On two axes of a hand-operated positioner, a block on the bed's end must carry the lead screw's bearing and a friction brake; 600 are needed a year, for clean-room air. Seen from the knob and measured from the bed's end, top and centreline, the bed offers M2.5 threads 10.2 mm to each side and 1.7 mm down, behind a 0.91 mm plate; the screw's axis is 6 mm left and 4.6 mm up, its 6 mm bronze bush with a 7.5 x 1 mm flange runs from 5.8 to 14.0 mm out and has a 2.7 mm window in its right side, 9.2 mm out, for the brake, a collar, springs and a 9 mm washer turn inside of that, and the nearer of the two knobs has its back 14.7 mm out. The brake is a 14 mm long, 2.4 mm nylon plug, a spring 4 mm long when fitted and an M3 x 4 set screw, pressing on the 4 mm journal 9.2 mm out, while the cable pulls 15 N along the screw.

Thickness follows from what lies along the screw. A 5 mm recess takes collar, springs and washers, 7.1 mm grips the bush, and 0.9 mm sinks its flange: 13 mm in all. Both ends of the bush then stand 0.1 mm proud, so that thrust runs on bronze and not on aluminium. The recess is 9.5 mm across, 0.25 mm clear round the 9 mm washer.

The brake sets the reach to the right. Plug, spring and set screw need 14 + 4 + 4 = 22 mm in line. With the block 38 mm wide, the journal lies 23 mm from its right side, so the screw ends 1 mm inside. The cross bore is 2.5 mm, with M3 thread in its outer 7 mm.

Two 2.9 mm holes with sunk heads hold the block. They give 0.2 mm of float round each M2.5 screw, so the fitter can centre the bush on the nut before tightening.

The block is milled from 6061-T6 and black anodised; the bush's bore is reamed.

CAD program (build123d, mm):

```python
"""Knob block."""

from collections import namedtuple
from dataclasses import dataclass
from build123d import *

GAP = 0.6  # between a bed and its carriage; the inner ways stand on a pad of this height
LEAD_IN = 0.3  # chamfer at the mouth of a seat and at a shaft's end
WAY_GAP = 1
PRELOAD_ROOM = 0.3  # behind the outer way that the preload screws set, so that it can be backed off
BED_PLATE_T = 0.91
JOURNAL_D = 4
JOURNAL_PLAY = 0.03
WASHER_T = 0.5
PTFE_T = 0.8
PTFE_ROOM = 9.5
CIRCLIP_T = 0.4
BLOCK_T, BLOCK_SCREW_PITCH, Z_BLOCK_STEP = 13, 20.4, 1
BLOCK_RECESS = 5  # for the collar, its springs and two washers
BLOCK_SCREW_L, BLOCK_SCREW_HOLD = 16, 4.6
BLOCK_SCREW_SEAT = BLOCK_SCREW_L - BLOCK_SCREW_HOLD
BUSH_D = 6
BUSH_FLANGE_T = 1
BUSH_FLANGE_ROOM = 7.8
BUSH_PROUD = 0.1  # of the aluminium round it, so that the thrust is taken on bronze
PLUG_BORE = 2.5
DRAG_THREAD = 7
Z_PLUG_AT = (5, 6)
NUT_W = 7.4
NUT_CLEAR = 0.3
NUT_KEY_W = 3
BLOCK_FACE = BED_PLATE_T + BLOCK_T
RECESS_FLOOR = BED_PLATE_T + BLOCK_RECESS
BUSH_END, BUSH_FACE = RECESS_FLOOR - BUSH_PROUD, BLOCK_FACE + BUSH_PROUD
BUSH_SEAT = BUSH_FACE - BUSH_FLANGE_T
PTFE_SEATS = (BUSH_END - PTFE_T, BUSH_FACE)
WASHER_SEATS = (PTFE_SEATS[0] - WASHER_T, PTFE_SEATS[1] + PTFE_T)
KNOB_SEAT = WASHER_SEATS[1] + WASHER_T + CIRCLIP_T  # the groove's outer flank; the knob goes on up to the circlip
DRAG_AT = 9.2
Knob = namedtuple("Knob", "d length recess rounding")
Z_KNOB = Knob(24.8, 10.4, 1.5, 0.7)
DIAL_BACK = KNOB_SEAT - Z_KNOB.recess
SCREWS = {2: (0.4, 2.4, 4.2, 3.8, 1.5), 2.5: (0.45, 2.9, 5, 4.5, 2), 3: (0.5, 3.4, 6, 5.5, 2.5), 4: (0.7, 4.5, 7.5, 7, 3)}
SIDES = (-1, 1)
DOWN = (0, 0, -1)
HANGING = (Align.CENTER, Align.CENTER, Align.MAX)


def facing(point, outward, x_dir=None):
    """A place on a face, with its z pointing out of the work."""
    return Plane(origin=point, x_dir=x_dir, z_dir=outward).location


def lifted(z):
    return Pos(0, 0, z)


def about(size, middle=0):
    return middle - size / 2, middle + size / 2


@dataclass(frozen=True)
class Section:
    """The cross-section of a slide: y across it, z up from its bed."""
    way_face: float  # the grooved face of the inner ways
    way_w: float
    way_h: float
    way_screw: float
    way_holes: float  # from the grooved face
    land_h: float
    channel_floor: float
    ceiling: float
    lead_y: float
    lead_z: float
    nut_w: float  # with the key, if that lies beside the backlash nut
    block_y: float
    block_w: float
    block_z: tuple
    block_screw: tuple

    @property
    def vee_z(self):
        return GAP + self.way_h / 2

    @property
    def way_top(self):
        return GAP + self.way_h

    @property
    def pocket(self):
        return self.way_face + WAY_GAP + self.way_w

    @property
    def way_seats(self):
        return -self.pocket, self.pocket + PRELOAD_ROOM

    @property
    def nut_y(self):
        return self.lead_y - (self.nut_w - NUT_W) / 2

    @property
    def channel_w(self):
        return self.nut_w + 2 * NUT_CLEAR


WIDE = Section(way_face=18.8, way_w=8, way_h=8, way_screw=2.5, way_holes=4, land_h=4, channel_floor=0.6, ceiling=11,
               lead_y=6, lead_z=4.6, nut_w=NUT_W + NUT_KEY_W, block_y=0, block_w=38, block_z=(-5, 13.1), block_screw=(BLOCK_SCREW_PITCH / 2, -1.7))
NARROW = Section(way_face=13.7, way_w=6.5, way_h=6, way_screw=2, way_holes=3.3, land_h=2.5, channel_floor=-2, ceiling=7.3,
                 lead_y=2.4, lead_z=2, nut_w=NUT_W, block_y=2.4, block_w=32, block_z=(-6.8, 11.8), block_screw=(BLOCK_SCREW_PITCH / 2, -3))
TURNED_OVER = Rot(180, 0, 0)


def end_face(x, side):
    """An end of a bed or carriage: x across it, y up, z out."""
    return facing((x, 0, 0), (side, 0, 0), (0, side, 0))


def pair(across, up):
    return [Pos(side * across, up, 0) for side in SIDES]


KNOB_END = end_face(0, -1)


def block_holes(section):
    return [KNOB_END * hole for hole in pair(*section.block_screw)]


def on_lead(section, out):
    """A place on the lead screw's axis, outward from the bed's end; x points to the knob's set screw."""
    return facing((-out, section.lead_y, section.lead_z), (-1, 0, 0), DOWN if section is WIDE else (0, 1, 0))


def drag_line(section):
    """From the face that a drag plug presses on, the journal or the dial's back, out along the plug."""
    if section is WIDE:
        return facing((-DRAG_AT, WIDE.lead_y, WIDE.lead_z), (0, -1, 0)) * lifted((JOURNAL_D - JOURNAL_PLAY) / 2)
    return Pos(0, *Z_PLUG_AT) * on_lead(NARROW, DIAL_BACK) * TURNED_OVER


def drag_depth(section):
    """From the mouth of the drag screw's hole to the face that its plug presses on."""
    if section is WIDE:
        return WIDE.lead_y + (WIDE.block_w - JOURNAL_D + JOURNAL_PLAY) / 2
    return DIAL_BACK - BED_PLATE_T


def slab(x, y, z, at=Location(), mode=Mode.ADD):
    """A box between two values on each axis."""
    with Locations(at * Pos(sum(x) / 2, sum(y) / 2, sum(z) / 2)):
        Box(*(abs(b - a) for a, b in (x, y, z)), mode=mode)


def bore(place, d, depth):
    with Locations(place):
        Cylinder(d / 2, depth, align=HANGING, mode=Mode.SUBTRACT)


def countersink(place, d, size=LEAD_IN):
    with Locations(place):
        Cone(d / 2, d / 2 + size, size, align=HANGING, mode=Mode.SUBTRACT)


def counterbore(seat, d, above, below, wider=0):
    """Room for a cap screw whose head bears at seat."""
    bore(seat * lifted(above), SCREWS[d][2] + wider, above)
    bore(seat, SCREWS[d][1] + wider, below)


Z_BLOCK_FOOT = about(NARROW.block_w - 2 * Z_BLOCK_STEP, NARROW.block_y), (NARROW.block_z[0] + Z_BLOCK_STEP, 0)
section = WIDE

with BuildPart() as block:
    slab((-BLOCK_FACE, -BED_PLATE_T), about(section.block_w, section.block_y), section.block_z)
    if section is NARROW:  # a foot, in place of a block plate
        slab((-BED_PLATE_T, 0), *Z_BLOCK_FOOT)
    bore(on_lead(section, BLOCK_FACE), BUSH_D, BLOCK_T)
    bore(on_lead(section, RECESS_FLOOR), PTFE_ROOM, RECESS_FLOOR)
    bore(on_lead(section, BUSH_FACE), BUSH_FLANGE_ROOM, BUSH_FLANGE_T)
    countersink(on_lead(section, BUSH_SEAT), BUSH_D)
    for hole in block_holes(section):
        counterbore(hole * lifted(BLOCK_SCREW_SEAT), 2.5, BLOCK_T, BLOCK_T)
    mouth = drag_line(section) * lifted(drag_depth(section))
    bore(mouth, PLUG_BORE, drag_depth(section))
    bore(mouth, 3, DRAG_THREAD)

result = block.part
```
